Each side of a roller conveyor stands on two steel legs, 80 mm along the conveyor and 40 mm across, with 1,150 mm between their facing sides. Design the member that ties the two legs together low down, centred 180 mm above the floor. The legs' top rail is centred at 523 mm. If a carton jams, the rollers push the frame lengthwise with up to 240 N on each side. The member must not stand out beyond the legs, where feet and pallet trucks pass. 400 pieces a year.

The legs are 40 mm wide across the conveyor, so a 40 x 40 mm square tube ends flush with them on both faces and can be welded all round. I take a 2 mm wall in S235, sawn square to 1,150 mm, with no holes.

A jam's 240 N acts 523 mm above the floor, which makes 126 N m. If the top rail gave no help, 63 N m would reach each end of the member. With the tube's rounded corners the section modulus is 3,540 mm³, so the stress is at most about 18 MPa. A flat bar would tie the feet equally well but bend easily, and then the legs could lean. The closed section keeps the corners stiff.

CAD program (build123d, mm):

```python
"""Stretcher."""

import math
from build123d import *

RAIL_TUBE = (80, 40, 5)
TIE_TUBE = (40, 40, 2)
LEG_XS = (1770, 3000)


def drill(*patterns):
    for holes in patterns:
        r, over = holes.d / 2, 0 if holes.blind else 0.5
        if holes.counter:
            side = [(holes.counter[0] / 2, 0.5), (holes.counter[0] / 2, -holes.counter[1]), (r, -holes.counter[1])]
        elif holes.sink:
            side = [(holes.sink / 2 + 0.5, 0.5), (r, r - holes.sink / 2)]
        else:
            side = [(r, 0.5)]
        side.append((r, -holes.depth - over))
        if holes.tapped and holes.blind:
            core = r - holes.pitch / 2
            side += [(core, -holes.depth), (core, -holes.drill_depth)]
        tip = 0.6 * r if holes.reamed and holes.blind else 0
        cutter = Solid.revolve(half_section([(0, 0.5), *side, (0, side[-1][1] - tip)]), 360, Axis.Z)
        add([cutter.moved(spot) for spot in holes.spots], mode=Mode.SUBTRACT)


def chamfered(points):
    """An outline in which each corner with a third number is chamfered by that much."""
    out = []
    for k, p in enumerate(points):
        if len(p) == 2:
            out.append(p)
            continue
        for q in (points[k - 1], points[(k + 1) % len(points)]):
            share = p[2] / math.dist(p[:2], q[:2])
            out.append((p[0] + (q[0] - p[0]) * share, p[1] + (q[1] - p[1]) * share))
    return out


def half_section(points):
    """The face to revolve about z, from (radius, height) corners."""
    return Face(Wire.make_polygon([(r, 0, z) for r, z in chamfered(points)]))


def box_tube(section, length, *patterns):
    """Hollow section, centred on its length, which lies along z."""
    w, h, wall = section
    with BuildPart() as tube:
        with BuildSketch():
            RectangleRounded(w, h, 1.5 * wall)
            RectangleRounded(w - 2 * wall, h - 2 * wall, 0.5 * wall, mode=Mode.SUBTRACT)
        extrude(amount=length / 2, both=True)
        drill(*patterns)
    return tube.part


result = box_tube(TIE_TUBE, LEG_XS[1] - LEG_XS[0] - RAIL_TUBE[0])
```
